- Closes the gap that is left under an arm where it leaves a drone's plastic hub cover, against spray mist and dust.
- Datum: the hub plate's flat top, on the arm's centreline.
- Cover: 1.1 mm wall with an upright slot 38 mm wide, open at the bottom.
- Arm grommet in that slot: neck 38 mm in diameter, centred 23 mm above the plate. Its two flanges are 46 mm in diameter, with a 3 mm groove between them.
- The cover is lifted off upward for service, and the filler stays on the plate, to which it is glued.
- No outside load.
- 2,400 needed a year.

A round neck in a straight slot leaves two corners open beside it and a 4 mm strip below. I fill all three with one flat piece of EPDM, which stands sun, water and most farm chemicals. It is die-cut from 3 mm sheet, the width of the grommet's groove, so the flanges hold it upright on both faces.

The outline is a rectangle with a 38 mm circle cut out of its top, centred 23 mm above the base to fit the neck. It is 38.4 mm wide, so the slot's edges squeeze it by 0.2 mm a side.

The height follows from the flanges. From about 10 mm above the plate they cover the slot's full width by themselves. I carry the filler up to 12.5 mm, which gives 2.5 mm of overlap. A moulded plug would need a costlier tool and seal no better.

The model, in build123d:

```python
"""Slot filler, modelled lying flat: its base on the hub plate is y = 0, +y is up, and its thickness runs along z, outward along the arm."""

from functools import cache
from build123d import *

CUT = Mode.SUBTRACT
HUB_GAP = 46
GROMMET_NECK = 38
FILLER_W, FILLER_H, GROMMET_GROOVE = GROMMET_NECK + 0.4, 12.5, 3  # the filler shuts the slot under the grommet


def filler_outline():
    with BuildSketch() as outline:
        Rectangle(FILLER_W, FILLER_H, align=(Align.CENTER, Align.MIN))
        with Locations((0, HUB_GAP / 2)):
            Circle(GROMMET_NECK / 2, mode=CUT)
    return outline.sketch


@cache
def make_slot_filler():
    with BuildPart() as part:
        extrude(filler_outline(), GROMMET_GROOVE)
    return part.part


result = make_slot_filler()
```
